Lowest plate of an indoor delivery robot; everything stands on it. Datum: its centre, x across, y rearward, mm.
- Carries 51 kg, doubled over sills.
- Underside 61 above the floor, inside a 495×525 cover, corner radius 133.
- Castor brackets on spacers: M6 at (±92,±114), (±205,±125), (±85,±210). Castors swivel through the plate at (±140,±165), sweeping 117 diameter.
- Drive wheels 150×46 at (±195,0), axles 75 up, moving −20/+10. Brakes (72 diameter, 86 across their release levers, x ±152 to ±172), 28×50 axle clamps at (±136,0) and cables at (±97,0) move along.
- Guide posts: 7.97 spigots, 3.5 long, at (±136,±42), within 0.04.
- Cover, M4 through: (±80,±225), (±213,±88).
- M4 from above: (±56,6), (±56,224), (±71,−122), (±71,−182), (±85,237), (±103,237).
- M3: (±95,−11), (±95,−97), (0,−11), (0,−54); speaker, 47 diameter, at (0,−228), screws ±21.
- Bushings for 12 holes: (116,−76), (±48,−218).
- Hands reach its underside.
- 300 a year.

The plate has to carry the robot and still let six wheels through. I take 4 mm S235 steel: it gives an M6 thread four turns without inserts, and its weight is welcome this low down.

It is laser cut, 486 × 516 mm, which leaves about 5 mm to the cover. Each castor gets a 120 mm well. Wheel, brake, axle clamp and motor cable share one stepped opening on each side; around the wheel it is 56 × 160 mm, 5 mm clear all round. That leaves a rim of about 17 mm outside the wheel.

A laser can't place the post seats to 0.04 mm, and a reamer follows the hole it finds. So the laser leaves the four 8 mm holes out; they are drilled, bored to 7.8 mm and reamed to H7 in one setting on a mill, with 0.5 mm lead-ins. The 3.5 mm spigots end inside the plate, so a washer can clamp each post. In the same setting the large openings get a 0.5 mm chamfer underneath, where hands reach. Powder coat follows, with seats and threads masked.

CAD program (CadQuery, mm):

```python
"""Base plate."""

import math
import cadquery as cq

CLEAR = {2: 2.4, 3: 3.4, 4: 4.5, 6: 6.6, 10: 10.5, 20: 20.5}  # clearance hole of each thread
LEAD_IN = 0.5


def pair(x, y):
    return [(-x, y), (x, y)]


def four(x, y, at=(0, 0)):
    return [(at[0] + s * x, at[1] + t * y) for t in (-1, 1) for s in (-1, 1)]


PLAN = (510, 540, 140, 1000)
PLATE_T = 4
PLATE_IN = 12
PLATE_BREAK = 0.5  # chamfer under the wells and the speaker's opening, which a hand reaches through the skirt
CASTORS = four(140, 165)
CASTOR_WELL = 120
CASTOR_PROPS = [(92, 114), (205, 125), (85, 210)]
CASTOR_BOLTS = [p for at in CASTOR_PROPS for p in four(*at)]
SKIRT_SCREWS = four(80, 225) + four(213, 88)
REAR_X = 94
REAR_HOLES = pair(9, 237)
WHEEL_W = 46
WHEEL_X = 195
WHEEL_WELL = (56, 160, 10)
BRAKE_WELL = (46, 92, 6)
GUIDE_X = 136
GUIDE_Y = 42
GUIDES = four(GUIDE_X, GUIDE_Y)
GUIDE_SEAT = 8
CARRIER = (112, 62, 28)
CARRIER_LEG = 48
BATTERY_AT = (0, 115)
TRAY_FIX = (56, 109)
DRIVER_AT = (0, -152)
DRIVER_SCREWS = four(71, 30, DRIVER_AT)
SPEAKER_AT, SPEAKER_CUT = (0, -228), 48
SPEAKER_SCREWS = four(21, 21, SPEAKER_AT)
GLOW_GROMMET = (116, -76)
DRAIN_ENDS = pair(48, -218)
GROMMETS = [GLOW_GROMMET, *DRAIN_ENDS]
POWER_AT = (0, -54)
POWER_HOLES = four(95, 43) + [(0, 0), (0, 43)]
MOTOR_LEAD_X = 97
MOTOR_LEAD_SLOT = 10


def corner_centre(plan):
    """The centre of a plan's rear right corner."""
    width, length, corner, crown = plan
    a, b = width / 2 - crown, length / 2 - crown
    apart = math.hypot(a, b)
    reach = math.sqrt((crown - corner) ** 2 - apart**2 / 4)
    return cq.Vector(a / 2 - b / apart * reach, b / 2 - a / apart * reach)


def shifted(points, at):
    return [(x + at[0], y + at[1]) for x, y in points]


TRAY_SCREWS = four(*TRAY_FIX, BATTERY_AT)
REAR_SCREWS = [p for at in pair(REAR_X, 0) for p in shifted(REAR_HOLES, at)]
POWER_STUDS = shifted(POWER_HOLES, POWER_AT)
PLATE_TAPS = {3: SPEAKER_SCREWS + POWER_STUDS, 4: TRAY_SCREWS + DRIVER_SCREWS + REAR_SCREWS, 6: CASTOR_BOLTS}


def crowned(plan, inset=0.0):
    """A plan of four crowned sides and four round corners, drawn in by inset."""
    width, length, corner, crown = plan
    a, b, centre = width / 2 - crown, length / 2 - crown, corner_centre(plan)
    r = corner - inset
    p = centre + (centre - cq.Vector(a, 0)).normalized() * r
    q = centre + (centre - cq.Vector(0, b)).normalized() * r
    m = centre + ((p + q) * 0.5 - centre).normalized() * r
    side, end = width / 2 - inset, length / 2 - inset
    return (
        cq.Workplane("XY")
        .moveTo(p.x, -p.y)
        .threePointArc((side, 0), (p.x, p.y))
        .threePointArc((m.x, m.y), (q.x, q.y))
        .threePointArc((0, end), (-q.x, q.y))
        .threePointArc((-m.x, m.y), (-p.x, p.y))
        .threePointArc((-side, 0), (-p.x, -p.y))
        .threePointArc((-m.x, -m.y), (-q.x, -q.y))
        .threePointArc((0, -end), (q.x, -q.y))
        .threePointArc((m.x, -m.y), (p.x, -p.y))
        .close()
    )


def rounded_wells(x, width, length, radius):
    """A pair of round-cornered blocks, to cut through the plate at -x and x."""
    return (
        cq.Workplane("XY")
        .pushPoints(pair(x, 0))
        .rect(width, length)
        .extrude(PLATE_T)
        .edges("|Z")
        .fillet(radius)
    )


motor_leads = (
    cq.Workplane("XY")
    .pushPoints(pair(MOTOR_LEAD_X + MOTOR_LEAD_SLOT, 0))
    .slot2D(3.5 * MOTOR_LEAD_SLOT, MOTOR_LEAD_SLOT)
    .extrude(PLATE_T)
)

# the openings for the castors, the drive wheels and the speaker
plate = (
    crowned(PLAN, PLATE_IN)
    .extrude(PLATE_T)
    .cut(rounded_wells(WHEEL_X, *WHEEL_WELL))
    .cut(rounded_wells(WHEEL_X - WHEEL_W / 2, *BRAKE_WELL))
    # the axle clamps and the motors' cables dip through the plate
    .cut(rounded_wells(GUIDE_X, CARRIER[2] + 32, CARRIER_LEG + 6, 4))
    .cut(motor_leads)
    .pushPoints(CASTORS)
    .circle(CASTOR_WELL / 2)
    .cutBlind(PLATE_T)
    .pushPoints([SPEAKER_AT])
    .circle(SPEAKER_CUT / 2)
    .cutBlind(PLATE_T)
)
wells = plate.faces("<Z").val().innerWires()
plate = plate.newObject(wells).edges().chamfer(PLATE_BREAK)

plate = plate.pushPoints(GUIDES).circle(GUIDE_SEAT / 2).cutBlind(PLATE_T)  # H7
plate = (
    plate.edges("%CIRCLE")
    .filter(lambda e: e.IsClosed() and abs(e.radius() - GUIDE_SEAT / 2) < 0.01)
    .chamfer(LEAD_IN)
)

bores = [(SKIRT_SCREWS, CLEAR[4]), (GROMMETS, 12)] + [(points, d) for d, points in PLATE_TAPS.items()]
for points, d in bores:
    plate = plate.pushPoints(points).circle(d / 2).cutBlind(PLATE_T)

result = plate
```
